- Outer tube of a screw actuator that lifts a wheelchair's user. It guides the nut and keeps it from turning.
- Datum: the screw's axis. The tube stands on a flat deck and is closed by a cap 246 mm above, whose spigot, 25.9 mm square, reaches 12 mm down into it.
- Inside runs a square plastic guide of 25.8 mm, over 146 mm of travel.
- On one side, a strip 12.8 × 2.2 mm carries two limit switches along the whole length. Its back lies 25 mm from the axis, and a cam on the guide reaches 15.3 mm toward it.
- M4 screws hold deck and cap at 22.5 mm to that same side, 10.8 mm either way.
- Two cover screws, M3, one from each side, 112 mm up and 22.5 mm to the switch side; switch leads leave sideways 96 mm up.
- Room: 29 mm on the switch side, 16 mm on the other, where a motor stands, and 22 mm to each of the remaining two sides.
- Thrust doesn't pass through it. 400 a year.

Every function but the screws and leads is the same along the length, so one extruded section can do it all. About 100 m a year is needed, and 6063 flows well into thin walls.

The section is 42 × 30 mm outside. Its 26 mm square way leaves the guide 0.1 mm a side at nominal size. That is less than extrusion can hold: even a precision section may come 0.25 mm tighter, at 25.75 mm, and the 25.8 mm guide would jam. So each lot of tube is measured before its guides and caps are made. Their designers are asked to have the guides milled 0.2 mm under the lot's narrowest way, and the cap's spigot 0.1 mm under it: 25.55 and 25.65 mm in the tightest lot. The cam keeps its 15.3 mm. A way opened by 0.25 mm would spare the measuring, but in a loose lot it would leave a 25.8 mm guide 0.35 mm a side, and let the cam stray as far from the switches. The way touches only near the corners; between them it is relieved by 0.7 mm on three sides, and on the fourth it opens toward the switches. There two lips guide the corners, with a chamber behind them for switches and cam, and then a T-slot into which the strip slides from the end.

Two screw ports run through the thick part beside the slot. They are tapped M4 for 12 mm at each end, so deck and cap need no flanges. After sawing, only the M3 cross holes and a 4 mm lead hole remain to be drilled.

The part in FreeCAD (millimetres):

```python
"""Ram tube. z runs up the screw's axis, with the deck's face at z = 54; the switches are at -x."""

import math
import FreeCAD as App
import Part
from FreeCAD import Vector

TUBE_X = (-27, 15)
TUBE_W = 30
TUBE_TOP = 300
DECK_Z = 46
DECK_T = 8
DECK_TOP = DECK_Z + DECK_T
TUBE_PORTS = [(-22.5, y) for y in (-10.8, 10.8)]
SHELL_SCREWS = [(2, DECK_Z + DECK_T / 2), (TUBE_PORTS[0][0], 166)]
LIMIT_LEAD, LEAD_HOLE, LEAD_BUSH_L = (-16.6, 7.5, 150), 4, 8  # where the limit switches' leads leave, their hole's diameter, and the length of the bush in it


def rounded(points):
    """A face through corners (x, y, radius)."""
    corners, ends, edges = [Vector(x, y, 0) for x, y, r in points], [], []
    for k, here in enumerate(corners):
        a = (corners[k - 1] - here).normalize()
        b = (corners[(k + 1) % len(corners)] - here).normalize()
        r, half = points[k][2], a.getAngle(b) / 2
        ends.append((here + a * (r / math.tan(half)), here + (a + b).normalize() * (r / math.sin(half) - r), here + b * (r / math.tan(half))))
    for (start, middle, end), following in zip(ends, ends[1:] + ends[:1]):
        edges.append(Part.Arc(start, middle, end).toShape())
        edges.append(Part.LineSegment(end, following[0]).toShape())
    return Part.Face(Part.Wire(edges))


FACE_Y = Vector(0, 1, 0)


def tube_outline():
    (x0, x1), half, r = TUBE_X, TUBE_W / 2, 3
    return rounded([(x0, -half, r), (x1, -half, r), (x1, half, r), (x0, half, r)])


def tube_profile():
    """A square way that guides the nut by its corners, and behind its ribs a T-slot for the switch strip."""
    # The way may come 0.25 off its 26, so the guide and the cap's spigot are milled to each lot as measured
    inside = [(13.7, 7, 1), (13, 8.5, 1), (13, 13, 1), (8.5, 13, 1), (7, 13.7, 1), (-7, 13.7, 1), (-8.5, 13, 1), (-13, 13, 0.5),
              (-13, 8.5, 0.5), (-14.5, 8.5, 0.5), (-14.5, 13, 0.5), (-18.7, 13, 0.5), (-18.7, 7, 2), (-21.4, 7, 0.5), (-21.4, 5.4, 0.5), (-22.6, 5.4, 0.5), (-22.6, 6.7, 0.5), (-25, 6.7, 0.5)]
    profile = tube_outline().cut(rounded(inside + [(x, -y, r) for x, y, r in inside[::-1]]))
    for x, y in TUBE_PORTS:
        circle = Part.Circle(Vector(x, y, 0), Vector(0, 0, 1), 1.65).toShape()
        profile = profile.cut(Part.Face(Part.Wire([circle])))
    return profile.Faces[0]


tube = tube_profile().translated(Vector(0, 0, DECK_TOP)).extrude(Vector(0, 0, TUBE_TOP - DECK_TOP))
for x, y in TUBE_PORTS:
    for z in (DECK_TOP, TUBE_TOP - 12):
        tube = tube.cut(Part.makeCylinder(2, 12, Vector(x, y, z)))
tube = tube.cut(Part.makeCylinder(1.5, TUBE_W, Vector(SHELL_SCREWS[1][0], -TUBE_W / 2, SHELL_SCREWS[1][1]), FACE_Y))
tube = tube.cut(Part.makeCylinder(LEAD_HOLE / 2, LEAD_BUSH_L, Vector(*LIMIT_LEAD), FACE_Y))

result = tube.removeSplitter()
Part.show(result)
```
